This part joins a small robot's arm to its shoulder servo, and nothing else supports the arm.

Take the servo's mid-height as zero, along the shaft. The splined brass shaft (20 teeth, 3.9 mm over the tips, 3.5 mm at the root, three teeth run together into one) stands from 5.7 to 8.75 mm and has an M1.6 thread in its end. Beside it, 4.7 mm from the axis, the case steps up to 8 mm.

The arm's bracket has a flat back, 10 mm wide, which must lie 10.75 mm from zero. It has 1.8 mm holes in the centre and 5.8 mm to either side along its length. Four pips, 0.9 mm across and 0.5 mm high, stand at ±5.475 mm along and ±2.5 mm across. The shaft's wide tooth must point across the bracket, square to the row of holes.

In a fall, 20 N acts on the hand, 72 mm beyond the bracket's back, in line with the three holes. Servo torque is 0.12 N m. 4,000 a year.

The fall sets the size: 20 N at 72 mm is 1.44 N m, which tries to peel the bracket off. On a hub of 8.6 mm with only the centre screw, that screw would see 1,440 / 4.3 = 335 N. A 15 mm disc with two more screws at 5.8 mm brings the bracket's pull on the worst screw down to about 80 N.

The disc doesn't help at the shaft, and on a brass shaft the joint fails the fall. Only the centre screw holds the disc on, 1.95 mm from the shaft's rim: 20 x 74 / 1.95 = 760 N, if the spline takes no share. An M1.6 screw of class 4.8 breaks at about 530 N, so this one is a socket-head screw of class 12.9, good for 1,230 N. The shaft, 3.5 mm at the root and bored 1.6 mm, is bent by 20 x 77 = 1,540 N mm, or about 380 MPa, and brass yields at 310 to 360 MPa. So the servo's maker is asked for an output shaft of heat-treated alloy steel, which yields above 600 MPa, with the same spline and thread, before this horn is made for it; mild steel would bend like the brass.

The disc is 2 mm thick, so its M1.6 threads are longer than their diameter. Four 1.0 mm holes take the bracket's pips and set its angle, with about 1 mm of rim left outside them.

Below the disc, an 8.6 mm hub goes down beside the case's step with 0.4 mm to spare and takes in 2.85 mm of the shaft. The wide tooth lets it fit one way only.

It is turned from 6061-T6 bar, which holds small threads well. The spline is broached, and a jig drills and taps the disc. Teeth that ran down to a closed floor would leave the broach's chips no room, so a groove 4.2 mm across and 0.5 mm long is turned at their inner end before broaching. With the 0.3 mm chamfer at the mouth, that leaves about 2 mm of full teeth, ample for the servo's 65 N at their radius. A 0.4 mm radius eases the corner between hub and disc.

The model, in OpenSCAD:

```openscad
// Shoulder horn. A metal disc on the spline that backs the overhung yoke, which is the arm's bracket. The centre screw, of class 12.9, and two more hold the yoke, and its pips clock it

$fn = 96;
eps = 0.01;

THREAD = 1.6;
CLEAR = 1.8;
PIP_PLAY = 0.05;
// half-sheared on the yokes
SHEAR_D = 0.9;
SHEAR_HOLE = 1;
SHEAR_Y = 2.5;
STEP_Z = 5.7;
SPLINE_D = 3.9;
SPLINE_ROOT = 3.5;
SPLINE_TEETH = 20;
SPLINE_TOP = 8.75;
YOKE_W = 10;
WIDE_PATTERN = 5.8;  // two holes in the yoke's back, this far from its centre, for the shoulder horn
YOKE_PIPS = [for (j = [1, -1], k = [1, -1]) [j * SHEAR_Y, k * (YOKE_W + SHEAR_D + PIP_PLAY) / 2]];  // the four pips on the yoke's back
HORN_D = 8.6;
HUB_Z = STEP_Z + 0.2;
SPLINE_PLAY = 0.01;
// the shoulder horn
DISC_D = 15;
DISC_T = 2;
DISC_EDGE = 0.2;
DISC_ROOT = 0.4;
LEAD_IN_D = SPLINE_D + 0.2;
DISC_TAPS = [[0, WIDE_PATTERN], [0, -WIDE_PATTERN]];
// at the inner end of the teeth, for the broach's chips
GROOVE_D = 4.2;
GROOVE_L = 0.5;

face = SPLINE_TOP + DISC_T;

// The section of the servo's 20-tooth output spline. Three teeth are run together into a wide one, so that the horn fits one way only.
module spline(play = 0) {
    polygon([
        for (k = [-SPLINE_TEETH : SPLINE_TEETH - 1])
            let (
                r = (k % 2 != 0 && abs(k) > 1 ? SPLINE_ROOT : SPLINE_D) / 2 + play,
                a = 180 * k / SPLINE_TEETH
            )
            r * [cos(a), sin(a)]
    ]);
}

module profile() {
    offset(r = -DISC_ROOT) offset(delta = DISC_ROOT)
        polygon([
            [CLEAR / 2, HUB_Z],
            [HORN_D / 2 - DISC_EDGE, HUB_Z],
            [HORN_D / 2, HUB_Z + DISC_EDGE],
            [HORN_D / 2, SPLINE_TOP],
            [DISC_D / 2 - DISC_EDGE, SPLINE_TOP],
            [DISC_D / 2, SPLINE_TOP + DISC_EDGE],
            [DISC_D / 2, face - DISC_EDGE],
            [DISC_D / 2 - DISC_EDGE, face],
            [CLEAR / 2, face]
        ]);
}

module horn() {
    difference() {
        rotate_extrude() profile();

        translate([0, 0, HUB_Z - eps])
            linear_extrude(SPLINE_TOP - HUB_Z) spline(SPLINE_PLAY);
        translate([0, 0, HUB_Z - eps])
            cylinder(h = LEAD_IN_D / 2 + eps, r1 = LEAD_IN_D / 2 + eps, r2 = 0);
        translate([0, 0, SPLINE_TOP - GROOVE_L])
            cylinder(h = GROOVE_L, d = GROOVE_D);

        translate([0, 0, SPLINE_TOP - eps])
            linear_extrude(DISC_T + 2 * eps) {
                for (p = DISC_TAPS) translate(p) circle(d = THREAD);
                for (p = YOKE_PIPS) translate(p) circle(d = SHEAR_HOLE);
            }
    }
}

horn();
```
